Every heater we ship, 6,000 a year, must carry its ratings permanently: voltage, frequency, power, fuse, serial number, safety symbols and our address. This part carries them.

It goes on the side of the housing, a coated steel wall that is upright and round, with a 100 mm radius. Measured round the wall from the front, the free stretch runs from 58°, where the control panel's field ends, to 131°, where a bolt hole begins. In height it runs from 19 to 78 mm above the bench. The text must be readable without lifting the heater.

The wall is warm in use, and users wipe it with a damp cloth or 70% ethanol. The label must neither peel nor lose its print over the heater's life.

The free stretch of wall is 73° long, about 127 mm, so space is no difficulty and the text sets the size. I take 52 × 30 mm, enough for six or seven short lines and a row of symbols.

The material is printed polyester film, 0.3 mm thick, with adhesive on the back. It withstands ethanol and a warm wall better than paper would. Ethanol can wipe off bare ink, so the print, serial number included, goes under a clear polyester overlaminate, which counts in the 0.3 mm. On a 100 mm radius the film's surface strains by about 0.15%, so it lies down without being preformed.

It is cut on a steel-rule die, which makes rounded corners free. I give them a 1 mm radius, so that a cloth has no sharp point to catch. There are no holes, because the adhesive alone holds the label.

The part in build123d (millimetres):

```python
"""Rating label, curved as it lies on the wall.

The z axis is the housing's. The label's middle is at z = 0 and faces -Y, the heater's front;
on the heater it is turned 115 degrees about z, and its middle is 36 above the bench.
"""

from math import tan
from build123d import *

BASE_R = 100
FILM = 0.3
FACE_R = BASE_R + FILM
LABEL_L = 52
LABEL_H = 30
LABEL_ROUND = 1
length = LABEL_L
height = LABEL_H
corner = LABEL_ROUND

half = length / 2 / BASE_R
with BuildPart() as part:
    Cylinder(FACE_R, height)
    Cylinder(BASE_R, height, mode=Mode.SUBTRACT)
    with BuildSketch():
        Polygon((0, 0), (-FACE_R * tan(half), -FACE_R), (FACE_R * tan(half), -FACE_R), align=None)
    extrude(amount=height, both=True, mode=Mode.INTERSECT)
    fillet(part.edges().filter_by(lambda edge: abs(edge.length - FILM) < 0.01), corner)

result = part.part
```
